This rod turns the nut that locks a vise's swivel, sliding through a 7.4 mm cross hole in the 15 mm nut. It should let a 100 N hand push 50 mm from the nut's axis, at either end, while its short end passes a wall 19 mm from that axis. It has to stay captive: one end carries its own stop, and a separate collar, 5.5 mm long with a 4.1 mm bore opening at 90 degrees to 5.2 mm at its outer face, is fixed on the other after fitting; 20,000 a year, for unheated workshops.

Sliding lets one short rod act as a lever to either side. With 56 mm between its stops it moves 20.5 mm off centre, so the hand pushes about 50 mm from the axis. The short end then reaches only 13 mm and passes the wall.

At 7 mm across, the rod sees 100 N x 43 mm = 4.3 N m where it leaves the nut, or 128 MPa. Drawn boron steel wire, 23MnB4, takes that without hardening.

The fixed stop is headed from the rod, 10.5 mm across and 4 mm long. It needs only 1.3 diameters of wire, an easy upset.

The other end is a 4 mm spigot, cut 5.8 mm long, 0.3 mm more than the collar; the program draws it as spread. The countersink leaves 2.5 mm³ to fill round it, and a 1.5 mm punch mark alone moves only 0.4 mm³. So the centre punch has a flat shoulder round its point, which drives the spare 0.3 mm, another 3.8 mm³, down flush: enough to fill the countersink and tighten the spigot in its bore. The rod is zinc plated all over, spigot included, before it is fitted: zinc is soft enough to follow the spread, and a bare end would need masking and would rust in an unheated workshop.

CAD program (FreeCAD, mm):

```python
"""Lock handle. The head is made with the rod; its other end is spread in the collar with a centre punch."""

import FreeCAD as App
import Part
from FreeCAD import Vector

UNDER_EDGE = 0.5
TOMMY_D, TOMMY_L, TOMMY_SPIGOT, TOMMY_HEAD_D, TOMMY_HEAD_L, TOMMY_EDGE = 7, 56, 4, 10.5, 4, 1
COLLAR_L = 5.5
PUNCH_MARK_D = 1.5
RIVET_SINK = 0.6


def cap(d, length, radius):
    """A cold-headed end on z = 0."""
    head = Part.makeCylinder(d / 2, length)
    head = head.makeFillet(radius, [e for e in head.Edges if e.BoundBox.ZMin > length / 2])
    return head.makeFillet(UNDER_EDGE, [e for e in head.Edges if e.BoundBox.ZMax < length / 2])


def rivet(d, length):
    """A spigot that hangs from z = 0, its end spread into a countersink."""
    spigot = Part.makeCylinder(d / 2, length - RIVET_SINK, Vector(0, 0, RIVET_SINK - length))
    spread = Part.makeCone(d / 2 + RIVET_SINK, d / 2, RIVET_SINK, Vector(0, 0, -length))
    return spigot.fuse(spread)


punch_mark = Part.makeCone(PUNCH_MARK_D / 2, 0, PUNCH_MARK_D / 2)

result = (
    Part.makeCylinder(TOMMY_D / 2, TOMMY_L, Vector(0, 0, -TOMMY_L / 2))
    .fuse(cap(TOMMY_HEAD_D, TOMMY_HEAD_L, TOMMY_EDGE).translated(Vector(0, 0, TOMMY_L / 2)))
    .fuse(rivet(TOMMY_SPIGOT, COLLAR_L).translated(Vector(0, 0, -TOMMY_L / 2)))
    .cut(punch_mark.translated(Vector(0, 0, -TOMMY_L / 2 - COLLAR_L)))
    .removeSplitter()
)
Part.show(result)
```
